This is the upper end of a single-acting lift cylinder. It joins the barrel to a screwed gland that guides the rod. Heights are from the barrel's upper end.

- Barrel: 46 outside, 40 bore, welded in.
- Gland: M44 x 1.5 thread from 20 to 32, a 45 mm pilot from 36 to 41, and a head that seats at 41. It must sit in line with the barrel's bore.
- At full stroke the piston stops against the gland, with up to 20 kN.
- The piston goes in from above. Its seal's lip measures 41.4 when free, and no edge may cut it.
- A 6 mm lug, braced by a 5 mm rib, is welded to one side. Opposite it, the rod side breathes through an M5 plug 4 long.
- A wall stands 27 from the axis.
- 400 a year, indoors.

Welding pulls a thin ring oval, and this one must hold a gland true to a honed bore. So I turn only the outside and the barrel's socket first, from S355 hollow bar. Throat, thread and pilot are cut after barrel, lug and rib are welded on, in line with the bore.

The outside is 52, which clears the wall by 1. The socket is 46.2 and 22 deep. Its 2.9 mm wall is the thinnest section: 20,000 / 447 mm² = 45 MPa.

For the seal, the inside is 42.4 wide, more than its free lip. A 15° cone then narrows it to a 40 throat, flush with the barrel, so the lip meets no step. Above come the M44 x 1.5 thread and a 45 mouth for the pilot. The M5 vent opens where the wall is 4.8, enough for the whole plug.

The part in OpenSCAD (millimetres):

```openscad
/* Cylinder sleeve. Its mouth centres the gland. A cone of 15 degrees, wider than the seal's lip, leads seal and guide ring into a throat that is flush with the barrel's bore.
Throat, mouth and thread are cut in line with that bore, once barrel, lug and rib are welded on.
The part's origin is at the sleeve's lower end, 22 below the barrel's upper end; the constants that end in _Z or _TOP are heights above the floor. */

$fn = 96;

STROKE = 1127;
BORE = 40;
BARREL_D = 46;
PISTON_Z = 242;
PISTON_H = 120;
SLEEVE_Z = 1467;
VENT_Z = 1504;
THREAD_Z = 1508;
SLEEVE_TOP = 1530;
BARREL_TOP = PISTON_Z + PISTON_H + STROKE;  // the gland stops the piston here, its seal and guide ring 70 below the sleeve's weld
GLAND_PILOT_D = 45;
GLAND_PILOT_L = 5;
BREATHER_D = 5;

socket = BARREL_TOP - SLEEVE_Z;
thread = THREAD_Z - SLEEVE_Z;
h = SLEEVE_TOP - SLEEVE_Z;
throat = BORE / 2;
core = 21.2;
mouth = GLAND_PILOT_D / 2;
pilot = h - GLAND_PILOT_L - 1;
cone = socket + 1 + (core - throat) / tan(15);

module sleeve() {
    difference() {
        rotate_extrude()
            polygon([
                [BARREL_D / 2 + 0.1, 0], [25.2, 0], [26, 0.8], [26, h - 0.5], [25.5, h],
                [mouth + 0.4, h], [mouth, h - 0.4], [mouth, pilot], [22, pilot],
                [22, thread], [core, thread], [core, cone],
                [throat, socket + 1], [throat, socket], [BARREL_D / 2 + 0.1, socket]
            ]);

        // vents the rod side
        translate([-27, 0, VENT_Z - SLEEVE_Z])
            rotate([0, 90, 0])
                cylinder(d = BREATHER_D, h = 10);
    }
}

sleeve();
```
